- Front ring of a robot's wrist: it clamps the outer ring of the tool flange's bearing and holds the grease seal.
- Datum: the nose's front face, 62 mm across, with a 49 mm bore, 3.6 mm deep, and six M3 threads on a 55 mm circle.
- Bearing: 41 mm outside, front face 3.5 mm behind the datum. Only the part of it outside 33 mm diameter stands still.
- Tool flange: 40 mm across from 1.5 mm behind the datum forward; behind that, a neck of 36.5 mm. It turns at up to 120 rpm.
- Seal: 40 × 47 × 4 mm.
- The tool begins 6 mm ahead of the datum.
- Tilting moment on the flange: 27 N m at peak.
- Fitters need a fixed mark on it to read the flange's home angle. At home the flange's dowel hole stands midway between two of the six threads.
- Dusty hall outside, grease inside; 1,500 a year.

The ring has to press on the bearing, not on the nose. Its 48.96 mm spigot is therefore 3.6 mm long for a 3.5 mm depth, and the flange stands 0.1 mm off the nose when the bearing is gripped. Liquid gasket, laid on before the ring goes in, closes that gap to dust and grease.

It is turned from 6061-T6 from both sides, drilled and painted. The screws carry little: 4 × 27 / (6 × 0.055) = 330 N on the worst one.

- The flange is 62 mm across, flush with the nose, and 2.9 mm thick. That leaves 3 mm to the tool. The screws need button heads, which are 1.65 mm high and leave 1.35 mm; M3 cap heads are 3 mm high and would touch the tool as it turns.
- The seal's seat is 47 mm wide and 4 mm deep, open to the front.
- Behind it, a 42 mm relief clears the rear edge of the tool flange by 0.5 mm.
- The innermost bore is 37.5 mm. It touches only the still part of the bearing and leaves a 0.5 mm gap round the neck, which helps to keep grease in.
- A 2 mm drilled dot is the home mark.

CAD program (CadQuery, mm):

```python
"""Nose ring. z points forward along the flange's axis and is measured from the wrist's centre; the nose's front face is at z = 72."""

import cadquery as cq

LEAD = 0.5  # lead-in chamfer of seats and spigots
PLAY = 0.04  # a pilot is this much under its bore
CLEAR = {3: 3.4, 4: 4.5, 5: 5.5, 6: 6.6, 8: 9}
FLEX_DEPTH = 18.5
FLEX_ROOM = 37.5
CROSSED_ROLLER = (25, 41, 8)
NIP = 0.1
SNOUT_D = 62
SNOUT_FRONT, SNOUT_END, NOSE_RING_PCD, NOSE_RING_SPIGOT, J6_ZERO_R = 72, 75, 55, 49, 28
FLANGE_D = 40
SEAL = (40, 47, 4)
J6_SPLINE = 40
TWIST_HUB = (2, 3)


def shank(d):
    return (d - PLAY) / 2


J6_OUT = J6_SPLINE + FLEX_DEPTH
ROLLER_BACK = J6_OUT + TWIST_HUB[0]
ROLLER_FRONT = ROLLER_BACK + CROSSED_ROLLER[2]
SEAL_BACK = SNOUT_END - SEAL[2]
NOSE_RING_PROFILE = [(FLEX_ROOM / 2, ROLLER_FRONT), (shank(NOSE_RING_SPIGOT) - LEAD, ROLLER_FRONT), (shank(NOSE_RING_SPIGOT), ROLLER_FRONT + LEAD), (shank(NOSE_RING_SPIGOT), SNOUT_FRONT + NIP),
                     (SNOUT_D / 2, SNOUT_FRONT + NIP), (SNOUT_D / 2, SNOUT_END - LEAD), (SNOUT_D / 2 - LEAD, SNOUT_END), (SEAL[1] / 2 + LEAD, SNOUT_END), (SEAL[1] / 2, SNOUT_END - LEAD),
                     (SEAL[1] / 2, SEAL_BACK), (FLANGE_D / 2 + 1, SEAL_BACK), (FLANGE_D / 2 + 1, SEAL_BACK - 1), (FLEX_ROOM / 2, SEAL_BACK - 1)]

clamp = cq.Workplane("XZ").polyline(NOSE_RING_PROFILE).close().revolve(360, (0, 0, 0), (0, 1, 0))
clamp = clamp.faces(">Z").workplane(origin=(0, 0, SNOUT_END)).polarArray(NOSE_RING_PCD / 2, 0, 360, 6).hole(CLEAR[3])
# at the home pose the flange's dowel hole stands beside this mark
clamp = clamp.faces(">Z").workplane(origin=(0, 0, SNOUT_END)).pushPoints([(0, J6_ZERO_R)]).hole(2, 1)

result = clamp
```
